- Carries the ball bearing on one side of a robot's tilting wrist, and lets the wrist's cables through.
- Datum: outer face of the forearm's fork; depths point inward.
- Fork: 38 mm bore through an 8.5 mm wall; four M3 threads through the same wall, on a 46 mm circle.
- Bearing: 30 mm bore, 4 mm wide, lying from 10 to 14 mm deep in the wrist. Its inner ring's face is 32.3 mm across.
- A gear on the wrist's other side, 69 mm from the bearing, fixes the axis. This part must adapt to it.
- Three leads of 4.5, 3 and 2.5 mm pass through and wind up as the wrist tilts ±120°. The passage, as wide as possible, gets a snap-in bush.
- Forearm roll twists the wrist with up to 30 N m.
- 1,500 a year.

30 N m over 69 mm is about 440 N on the bearing if the gear takes no moment itself. That is little for a short stub, so the bore can be wide: 26 mm, which leaves 2 mm of wall under the bearing. So thin a seat still has to be round and hard-wearing, and I use C45, turned, drilled and ground there to a k5 fit.

A 32 mm step stops the inner ring at 10 mm depth and stays clear of the outer ring. Behind it the spigot is 37.7 mm in the 38 mm bore. The play is wanted: gear and bearing set the axis, the journal finds its place, and only then are the screws tightened.

A 54 mm flange, 3 mm thick, lies on the fork under four M3 screws. At about 3 kN each and a friction of 0.12 they hold 1.4 kN, three times the load.

The model, in CadQuery:

```python
"""Journal of the tilting wrist. z = 0 is the fork's outer face and z points outward, so depths are negative."""

import cadquery as cq

CLEAR = {3: 3.4, 4: 4.5, 5: 5.5, 8: 9}
EDGE = 0.4
FLOAT = 0.3
JOURNAL_D = 38
JOURNAL_BOLTS = (46, 4, 3)  # circle, count, m
BEARING = (30, 37, 4)

seat = (BEARING[0] + 0.01) / 2  # k5
shoulder = 32 / 2
journal = (JOURNAL_D - FLOAT) / 2
flange = 54 / 2
bore = 26 / 2

circle, count, m = JOURNAL_BOLTS

result = (
    cq.Workplane("XZ")
    .polyline([
        (seat - EDGE, -14), (seat, -14 + EDGE), (seat, -10),
        (shoulder - EDGE, -10), (shoulder, -10 + EDGE), (shoulder, -8),
        (journal - EDGE, -8), (journal, -8 + EDGE), (journal, 0),
        (flange - EDGE, 0), (flange, EDGE), (flange, 3 - EDGE), (flange - EDGE, 3),
        (bore + EDGE, 3), (bore, 3 - EDGE), (bore, -14 + EDGE), (bore + EDGE, -14),
    ])
    .close()
    .revolve(360, (0, 0, 0), (0, 1, 0))
    .faces(">Z")
    .workplane(origin=(0, 0, 3))
    .polarArray(circle / 2, 180 / count, 360, count)
    .hole(CLEAR[m], 4)
)
```
